- Backbone of a quadcopter: carries four motors and the electronics, on a printed body whose holes scatter by a few tenths.
- Datum, mm: x leftward from the centre plane, y rearward.
- Motors hang below at (±73, −55) and (±56.5, 44), each on four M2 screws on a 12 circle. Each pushes up with 4.1 N.
- Supports end on the duct lip, M2.5 screw 44.5 from the rotor axis, at −30° front and 44° rear on the left. Keep the 79 bores open.
- Boards: M2 on a 20 square about (0, −2); M2 on 26 x 38 about (0, −49). A fan above must also cool a board below. Leads pass through near the centre plane at y −76.5, −22.5 and 39.5, and between the boards on the 20 square.
- Axle carrier below: M2 at (±52, −7), (±31, −1), (38, −10); 240 N upward a side on landing.
- Body: M2 at (±8, 60). Canopy: M2 at (±22, −84), (±26.5, −28.5), (4, 49).
- Front wall: y −88; in the middle, radius 16.1 about (0, −99.1).
- 25 a year.

Everything lies in one plane, so a flat sheet does the job. I take bare glass-epoxy laminate, FR4, 2 mm thick, drilled and routed to outline. It is at least eight times as stiff as printed nylon and needs no tooling.

The arms cross the bores and block air, so they are only 8.5 mm wide, growing to 21 mm pads at the motors. The plate's body begins at most 49 mm from the rotor's axis. Even without its end screw an arm sees 4.1 x 49 = 201 N mm, or 35 MPa in its narrow section.

Wings reach out at the sides to the axle carrier's screws, so that a landing goes into the plate. Windows in the middle let the fan's air and the leads through.

Holes over the printed body are 2.6 mm for M2 and 3.1 mm for M2.5, which takes up its scatter. Motor and board holes are 2.2 mm, since those parts are accurate. The front edge stops 0.5 mm short of the wall.

The part in CadQuery (millimetres):

```python
"""Frame plate."""

import math

import cadquery as cq

M2_CLEAR = 2.2
M2_COARSE = 2.6
M25_COARSE = 3.1
FRONT, REAR = (73, -55, -30), (56.5, 44, 44)
LIP_R = 49
LIP_ROUND = 4.5
CREST_R = LIP_R - LIP_ROUND
DECK_R = 53
MOTOR_PCD = 12
PLATE_T, ARM_W, PAD_D, PAD_HOLE, PLATE_CORNER = 2, 8.5, 21, 5.5, 1.6
PLATE_FRONT, PLATE_REAR, PLATE_NOSE_X, PLATE_SIDE_X, PLATE_FRONT_R, PLATE_REAR_R, WING_ROUND = -87.5, 67, 33, 55.5, 49, 47, 3.3
WING_SCREWS, REAR_SCREW = [(52, -7), (31, -1)], (8, 60)
SPARE_SCREW = (38, -10)  # fitted on the left only
CANOPY_SCREWS, TAIL_SCREW = [(22, -84), (26.5, -28.5)], (4, 49)
STACK_Y = -2
STACK_PITCH = 20
POWER_Y = -49
POWER_HOLES = (26, 38)
PLATE_WINDOWS = [(STACK_Y + 2, 12, 28), (STACK_Y, 28, 12), (-22.5, 24, 5), (POWER_Y, 32, 30), (-68, 18, 16), (-75.5, 26, 4.5), (39.5, 5, 4.5)]  # y, width, length
RIGHT_MOUTH = 11
FRONT_WALL = -89.5
WALL_T = 1.5
RECESS = 5
SIDES = (-1, 1)


def both(points):
    """Points of the left side and their mirror images."""
    return [(side * x, y) for x, y in points for side in SIDES]


def rotor_at(rotor, side=1):
    """On a rotor's axis at z = 0, with x along its arm."""
    return cq.Location((side * rotor[0], rotor[1], 0), (0, 0, 1), 90 - side * (90 - rotor[2]))


def arm_tip(rotor):
    return (rotor_at(rotor) * cq.Location((CREST_R, 0, 0))).toTuple()[0][:2]


def recess_circle(behind):
    """Centre y and radius of the curved recess in the front wall, so far behind its face."""
    radius = (RIGHT_MOUTH**2 + RECESS**2) / (2 * RECESS)
    return FRONT_WALL + RECESS - radius, radius + behind


STACK_POSTS = both([(STACK_PITCH / 2, STACK_Y + end * STACK_PITCH / 2) for end in SIDES])
POWER_POSTS = both([(POWER_HOLES[0] / 2, POWER_Y + end * POWER_HOLES[1] / 2) for end in SIDES])

rotors = [rotor_at(rotor, side) for rotor in (FRONT, REAR) for side in SIDES]
tips, wings = both([arm_tip(FRONT), arm_tip(REAR)]), both(WING_SCREWS[:1])

half = [(PLATE_NOSE_X, PLATE_FRONT), (PLATE_NOSE_X, FRONT[1]), (PLATE_SIDE_X, FRONT[1]), (PLATE_SIDE_X, PLATE_REAR)]
plate = cq.Workplane("XY").polyline([*half, *[(-x, y) for x, y in reversed(half)]]).close().extrude(PLATE_T)
for rotor, radius in ((FRONT, PLATE_FRONT_R), (REAR, PLATE_REAR_R)):
    for side in SIDES:
        plate = plate.cut(cq.Workplane(cq.Plane(rotor_at(rotor, side))).circle(radius).extrude(PLATE_T))
plate = plate.edges("|Z").filter(lambda e: abs(e.Center().x) > PLATE_SIDE_X - 0.01).fillet(WING_ROUND)

y, radius = recess_circle(WALL_T + 0.5)
plate = plate.cut(cq.Workplane("XY", origin=(0, y, 0)).circle(radius).extrude(PLATE_T))

for at in rotors:
    arm = (
        cq.Workplane(cq.Plane(at))
        .moveTo(-DECK_R, -ARM_W / 2)
        .lineTo(CREST_R, -ARM_W / 2)
        .threePointArc((CREST_R + ARM_W / 2, 0), (CREST_R, ARM_W / 2))
        .lineTo(-DECK_R, ARM_W / 2)
        .close()
        .extrude(PLATE_T)
    )
    pad = cq.Workplane(cq.Plane(at)).circle(PAD_D / 2).extrude(PLATE_T)
    plate = plate.union(arm.union(pad))
plate = (
    plate.edges("|Z")
    .filter(lambda e: all(math.dist((e.Center().x, e.Center().y), tip) > ARM_W for tip in tips + wings))
    .fillet(PLATE_CORNER)
)

for y, width, length in PLATE_WINDOWS:
    window = cq.Workplane("XY", origin=(0, y, 0)).rect(width, length).extrude(PLATE_T).edges("|Z").fillet(2)
    plate = plate.cut(window)

motor_holes = [
    (at * cq.Location((0, 0, 0), (0, 0, 1), angle) * cq.Location((MOTOR_PCD / 2, 0, 0))).toTuple()[0][:2]
    for at in rotors
    for angle in (45, 135, 225, 315)
]
for points, diameter in (
    (both([FRONT[:2], REAR[:2]]), PAD_HOLE),
    (motor_holes, M2_CLEAR),
    (tips, M25_COARSE),
    ([*both([*WING_SCREWS, REAR_SCREW, SPARE_SCREW, *CANOPY_SCREWS]), TAIL_SCREW], M2_COARSE),
    (STACK_POSTS + POWER_POSTS, M2_CLEAR),
):
    holes = cq.Workplane("XY").pushPoints(points).circle(diameter / 2).extrude(PLATE_T)
    plate = plate.cut(holes)

result = plate
```
